A chiller's outer tank catches fluorinated fluid blown back from a tool. This part is its floor and rear wall. 400 a year.

Datum: rear face, middle, underside; x forward, y left seen from behind.

- Inside stand a main tank (x 10 to 310, y ±160, top at z 339) and an evaporator (x to 423, z 9.5 to 384.5). They go in before separate sides and front close the tank.
- Sides end at y ±172. A rim lies on top, at z 395.4.
- Pipes through the rear: 22 at (30, 37), (−78, 37); 12 at (−136, 21); 10 at (−146, 159), (−146, 286). These may lie 1.5 off; loose collars reach 6 beyond each pipe.
- This tank's own drain, 12, at (125, 15), is placed exactly.
- Gas at up to 6 kPa above the fluid, −20 to 40 °C.
- No rust, no leaks.

Floor and rear wall are one piece of 304 sheet, laser-cut, folded, then welded to the other walls and passivated. The fold replaces a weld along the lower rear edge, where the fluid always stands. The sides stay open until the inner tank is in.

- Gas pressure sets the thickness of 2.28. At 6 kPa I estimate 70 MPa in the tank's walls and a bulge of 1.8, still to be tested. Sheet of 1.52 would bend (2.28 / 1.52)³ = 3.4 times as far.
- The shell is 440 long, 344 wide and 395.4 high, which leaves 11 above the evaporator.
- In front the floor turns up by 15. The front wall is welded to this edge, above the corner.
- Holes for the five inner pipes are 3 larger than the pipes. With a pipe 1.5 off centre, its collar still laps the wall by 3.
- The tank's own drain fits with 0.1 play. Its hole keeps 4 from the bend, so folding does not distort it.

The part in build123d (millimetres):

```python
"""Sub tank shell. Floor and rear in one, with a low flange that the front is welded on. The rear face lies at x = -400, the middle at y = 0, the underside at z = 0."""

from build123d import *

X, Y, Z = Vector(1, 0, 0), Vector(0, 1, 0), Vector(0, 0, 1)
CUT, UPRIGHT = Mode.SUBTRACT, (Align.CENTER, Align.CENTER, Align.MIN)
T_FRAME = 2.28
SLIP = 0.1  # a tube's play in a socket that is brazed or welded
FILL_Y = -146
SIGHT_Z = (384, 511)
SUB_X, SUB_Y, SUB_Z, SUB_FLANGE = (-400, 40), 172, (225, 620.4), 15  # the tank's place in the chiller; heights here count from the ground
T_SUB = T_FRAME
PIPE_FLOAT = 1.5
PUMP_AT = (-250, 30)
PORT_Y = 160
EVAPORATOR_AT = (-55, -103, 422)
FLUID = (22, 1.5)
DRAIN = (12, 1)
SMALL = (10, 1)
LEVEL = (SMALL[0], 2)
LOW_PORT = EVAPORATOR_AT[2] - PORT_Y
RETURN_Y = -78
OUTLET_Y = PUMP_AT[1]
MAIN_DRAIN = (-370, -136)
MAIN_DRAIN_Z = 246
DRAINS = [(MAIN_DRAIN[1], MAIN_DRAIN_Z), (125, 240)]  # of the main tank and the sub-tank: y, z


def at(point, way=Z, across=None):
    """A place whose z runs along way and whose x runs along across."""
    way = Vector(way)
    return Plane(Vector(point), across or (Y if abs(way.X) > 0.5 and not way.Y else X if not way.X else Z), way).location


def block(xs, ys, zs, mode=Mode.ADD):
    """A box between three pairs of coordinates."""
    with Locations((sum(xs) / 2, sum(ys) / 2, sum(zs) / 2)):
        Box(*(abs(b - a) for a, b in (xs, ys, zs)), mode=mode)


def rods(d, starts, way, length, mode=Mode.ADD):
    """Cylinders that run from each start along way."""
    with Locations(*(at(start, way) for start in starts)):
        Cylinder(d / 2, length, align=UPRIGHT, mode=mode)


def holes(d, starts, way, depth):
    rods(d, starts, way, depth, CUT)


def folded(box, t, web, flanges):
    """Sheet that lines a box: the web on one face ("+Z"), and flanges {face: depth} bent from it. Corners close to 0.2 over a relief."""
    def face(name):
        return "XYZ".index(name[1]), int(name[0] + "1")

    axes, (w, outward) = (X, Y, Z), face(web)
    skin = box[w][outward > 0]
    flat = [[lo + 2 * t * ("-" + a in flanges), hi - 2 * t * ("+" + a in flanges)] for a, (lo, hi) in zip("XYZ", box)]
    flat[w] = [skin, skin - outward * t]
    block(*flat)
    for name, depth in flanges.items():
        f, side = face(name)
        e = 3 - w - f
        centre = axes[w] * (skin - outward * 2 * t) + axes[f] * flat[f][side > 0] + axes[e] * flat[e][0]
        with BuildSketch(Plane(centre, axes[f] * side, (axes[f] * side).cross(axes[w] * outward))) as bend:
            Circle(2 * t)
            Circle(t, mode=CUT)
            Rectangle(2 * t, 2 * t, align=Align.MIN, mode=Mode.INTERSECT)
        extrude(bend.sketch, flat[e][1] - flat[e][0], dir=axes[e])
        leg = [None] * 3
        leg[w] = (skin - outward * 2 * t, skin - outward * depth)
        leg[f] = (box[f][side > 0], box[f][side > 0] - side * t)
        leg[e] = (flat[e][0] - (t - 0.2) * ("-" + "XYZ"[e] in flanges), flat[e][1] + (t - 0.2) * ("+" + "XYZ"[e] in flanges))
        block(*leg)


COLLARED = [(FLUID, OUTLET_Y, LOW_PORT), (FLUID, RETURN_Y, LOW_PORT), (DRAIN, *DRAINS[0]), *((LEVEL, FILL_Y, z) for z in SIGHT_Z)]
REAR_PIPES = [*COLLARED, (DRAIN, *DRAINS[1])]
SUB_H = SUB_Z[1] - SUB_Z[0]

with BuildPart() as shell:
    folded((SUB_X, (-SUB_Y, SUB_Y), (0, SUB_H)), T_SUB, "-Z", {"-X": SUB_H, "+X": SUB_FLANGE})
    for tube, y, z in REAR_PIPES:
        play = 2 * PIPE_FLOAT if (tube, y, z) in COLLARED else SLIP
        holes(tube[0] + play, [(SUB_X[0], y, z - SUB_Z[0])], X, T_SUB)

result = shell.part
```
